Four of these connect two 18650 cells in a robot's battery box, so we need 20,000 a year. The same piece must serve at both poles.

Take the box's floor and the contact's front face as datums. The cell's axis is 12.3 mm above the floor. At a plus pole the piece touches the cell's 6.6 mm cap. At a minus pole a coil spring, 8 mm outside and 6.6 mm inside, is soldered to it and must be centred. The spring presses with up to 10.7 N.

Right behind the piece stand two plastic ribs, each 1.6 mm wide, their centres 8 mm apart, up to 17 mm high. Between them, 3.6 mm behind the front face, a 2.2 mm tapping screw holds the piece to the floor. A wire is soldered on as well. Current reaches 3.6 A with both motors stalled.

It must conduct, take solder and be cheap by the thousand: phosphor bronze strip, 0.4 mm thick, stamped, bent and nickel-plated.

The piece is an L. Its foot is 6 mm wide, to pass the 6.4 mm between the ribs, and has a 2.5 mm hole for the screw. The upright widens to 10 mm from 2.2 mm above the floor, so it covers both ribs, 9.6 mm over their outsides.

It needs them. 10.7 N at 12.3 mm height is 132 N·mm, and the foot's bend has only 6 x 0.4² / 6 = 0.16 mm³. Alone it would see over 800 MPa and fold back.

One dimple does both jobs. It stands 0.9 mm proud on the cell's axis, with a 4.4 mm flat top and 45° sides. The flat meets the plus cap. At a minus pole its 6.2 mm base fits inside the 6.6 mm coil and centres it for soldering.

The bend's inner radius is 1.2 mm, three times the sheet, so the strip doesn't crack.

The model, in OpenSCAD:

```openscad
// Cell contact. A plate with its face on x = 0 and its foot toward +x. The dimple meets a cell's plus pole, or centres a coil.

$fn = 96;
eps = 0.01;

TAP_CLEAR = 2.5;
BOX_FLOOR = 2;
CELL_Z = 14.3;

// contact plate
LEAF_T = 0.4;
LEAF_W = 10;
LEAF_R = 1.2;
LEAF_H = 17.5;
LEAF_WING_Z = 2.2;
LEAF_FOOT_W = 6;
LEAF_FOOT_L = 5.8;
LEAF_SCREW = 3.6;
DIMPLE_D = 4.4;
DIMPLE_H = 0.9;

// Points on the bend, r from its centre, from angle a0 to a1.
function bend(r, a0, a1, n = 24) =
    [for (i = [0:n]) let (a = a0 + (a1 - a0) * i / n)
        [LEAF_R + LEAF_T + r * cos(a), LEAF_R + LEAF_T + r * sin(a)]];

// The foot and the upright, one strip with a round bend.
module strip() {
    rotate([90, 0, 0])
        linear_extrude(LEAF_FOOT_W, center = true)
            polygon(concat(
                [[LEAF_FOOT_L, 0]],
                bend(LEAF_R + LEAF_T, 270, 180),
                [[0, LEAF_H], [LEAF_T, LEAF_H]],
                bend(LEAF_R, 180, 270),
                [[LEAF_FOOT_L, LEAF_T]]
            ));
}

module plate() {
    rotate([90, 0, 90])
        linear_extrude(LEAF_T)
            offset(r = LEAF_R)
                translate([-LEAF_W / 2 + LEAF_R, LEAF_WING_Z + LEAF_R])
                    square([LEAF_W - 2 * LEAF_R, LEAF_H - LEAF_WING_Z - 2 * LEAF_R]);
}

// A 45 degree cone that narrows toward -x from its base at x.
module dimple(x) {
    translate([x + eps, 0, CELL_Z - BOX_FLOOR])
        rotate([0, -90, 0])
            cylinder(h = DIMPLE_H + eps, r1 = DIMPLE_D / 2 + DIMPLE_H + eps, r2 = DIMPLE_D / 2);
}

difference() {
    union() {
        strip();
        plate();
        dimple(0);
    }
    dimple(LEAF_T);
    translate([LEAF_SCREW, 0, -eps])
        cylinder(h = LEAF_T + 2 * eps, d = TAP_CLEAR);
}
```
